- Lid of a hollow column: carries the slewing bearing of a jib above it and two gearboxes below.
- Datum: the slewing axis.
- Column flange below: octagon, 790 across flats, 610 opening, eight M16 on a 740 circle, screwed from below.
- Bearing's fixed ring: outside 580, twelve M16 threads on a 548 circle. It needs a true, flat, centred seat.
- Gearboxes: flange 210, pilot 130, eight M10 on a 192 circle. Their axes lie 162 from the slewing axis, at any angle. The pinion on each is 120 across and must leave downward with its gearbox. The tooth mesh has to be adjustable.
- Cables rise close to the axis; they need a 150 opening.
- A 700 steel skirt is welded on top.
- Loads: 10 kN m of tilt, and 2000 N m at each gearbox.
- 24 a year.

The gearboxes and the cables compete for the middle. With the gearboxes opposite each other, only 114 mm stays free about the axis. At 90° their flanges still clear each other by 19 mm, and a 150 mm hole fits in the free quarter, 25 mm off centre each way.

The deck is laser-cut from 25 mm S355. After the skirt is welded on, a groove 2 mm deep is milled for the bearing, 580.2 mm outside, so welding can't spoil the seat and the ring is centred.

Each gearbox hole is 131 mm. The 120 mm pinion passes through it, and the 1 mm of play round the pilot lets the gearbox shift to set the mesh. Eight M10 threads then hold it: 2000 N m on a 96 mm radius is 2.6 kN a screw. The teeth also push the pinion sideways: 2000 N m on its 54 mm pitch radius, at a 20° pressure angle, is 39 kN, or 4.9 kN a screw, which makes up to 7.5 kN.

The screws alone wouldn't hold that: a fully tightened 10.9 screw clamps with about 43 kN, whose friction holds only 5 to 6.5 kN, and the loose pilot holds nothing, so the gearbox could slip out of its set mesh. Two hardened 10 mm pins therefore lock each gearbox, on the 192 mm circle, square to the line from the slewing axis, where they miss the bearing's groove. Each takes half of the side force and, with 192 mm between the two, 10.4 kN from the torque: up to 30 kN, or 380 MPa, about half of its shear strength.

Once the mesh is set and the screws are tight, the deck comes off the bearing with its gearboxes, and the pin holes are drilled and reamed from above, through deck and flange together. The pins' pulling threads face down, so that pins and gearbox still leave that way. If the mesh is ever set anew, the holes are reamed out for 12 mm pins. The gearbox's designer is asked to add the pins, and the same two holes in its flange.

The outline repeats the column flange's octagon, with M16 threads in the middle of each flat.

The model, in CadQuery:

```python
"""Slew deck."""

import math
import cadquery as cq

CLEAR = {3: 3.4, 4: 4.5, 5: 5.5, 6: 6.6, 8: 9, 10: 11, 12: 13.5, 16: 17.5, 20: 22, 24: 28}
SKIM = 2  # milled off the seats of bearings, rails and arms once a frame is welded and stress-relieved
PLANET_SMALL = dict(pilot=130, pcd=192, m=10, n=8)
RING_OD = 580
RING_RACE = 510
RING_OUTER_PCD = 548
RING_PLAY = 0.2
RING_MODULE = 6
RING_TEETH = 72
SLEW_TEETH = 18
SLEW_OFFSET = RING_MODULE * (RING_TEETH - SLEW_TEETH) / 2
DECK_SEAT = (RING_OD + RING_PLAY, RING_RACE - 10)
PLATE = 25  # foot, flanges, deck and other plates that carry a bearing
FLANGE_AF = 790
FLANGE_PCD = 740
DECK_HOLE_D, DECK_HOLE_AT = 150, (-25, -25)
SLEW_DRIVES = (0, 90)  # two pinions, each held against an opposite flank of the ring with 1000 N m, so that the jib has no play
SLEW_PIN_D = 10  # two pins lock each gearbox; their holes are drilled and reamed through deck and flange together, once the mesh is set


def polar(r, angle):
    return r * math.cos(math.radians(angle)), r * math.sin(math.radians(angle))


def ring(pcd, n):
    """n points on a bolt circle, straddling the x axis."""
    return [polar(pcd / 2, (k + 0.5) * 360 / n) for k in range(n)]


def ring_seat(size, low):
    """The piloted groove that a slewing bearing's ring stands in."""
    pilot, inner = size
    return cq.Workplane("XY", origin=(0, 0, low)).circle(pilot / 2).circle(inner / 2).extrude(SKIM)


def regular(across_flats, n):
    return cq.Workplane("XY").polyline(ring(across_flats / math.cos(math.pi / n), n)).close()


deck = (
    regular(FLANGE_AF, 8)
    .extrude(PLATE)
    .cut(cq.Workplane("XY").polarArray(FLANGE_PCD / 2, 0, 360, 8).circle(16 / 2).extrude(PLATE))
    .cut(cq.Workplane("XY").pushPoints([DECK_HOLE_AT]).circle(DECK_HOLE_D / 2).extrude(PLATE))
    .cut(ring_seat(DECK_SEAT, PLATE - SKIM))
    .cut(cq.Workplane("XY").pushPoints(ring(RING_OUTER_PCD, 12)).circle(CLEAR[16] / 2).extrude(PLATE))
)

for angle in SLEW_DRIVES:
    drive_at = cq.Workplane(cq.Plane.XY().rotated((0, 0, angle))).center(SLEW_OFFSET, 0)
    bolts = ring(PLANET_SMALL["pcd"], PLANET_SMALL["n"])
    pins = [(0, s * PLANET_SMALL["pcd"] / 2) for s in (-1, 1)]
    deck = (
        deck
        .cut(drive_at.circle((PLANET_SMALL["pilot"] + 1) / 2).extrude(PLATE))  # play to set the mesh
        .cut(drive_at.pushPoints(bolts).circle(PLANET_SMALL["m"] / 2).extrude(PLATE))
        .cut(drive_at.pushPoints(pins).circle(SLEW_PIN_D / 2).extrude(PLATE))
    )

result = deck
```
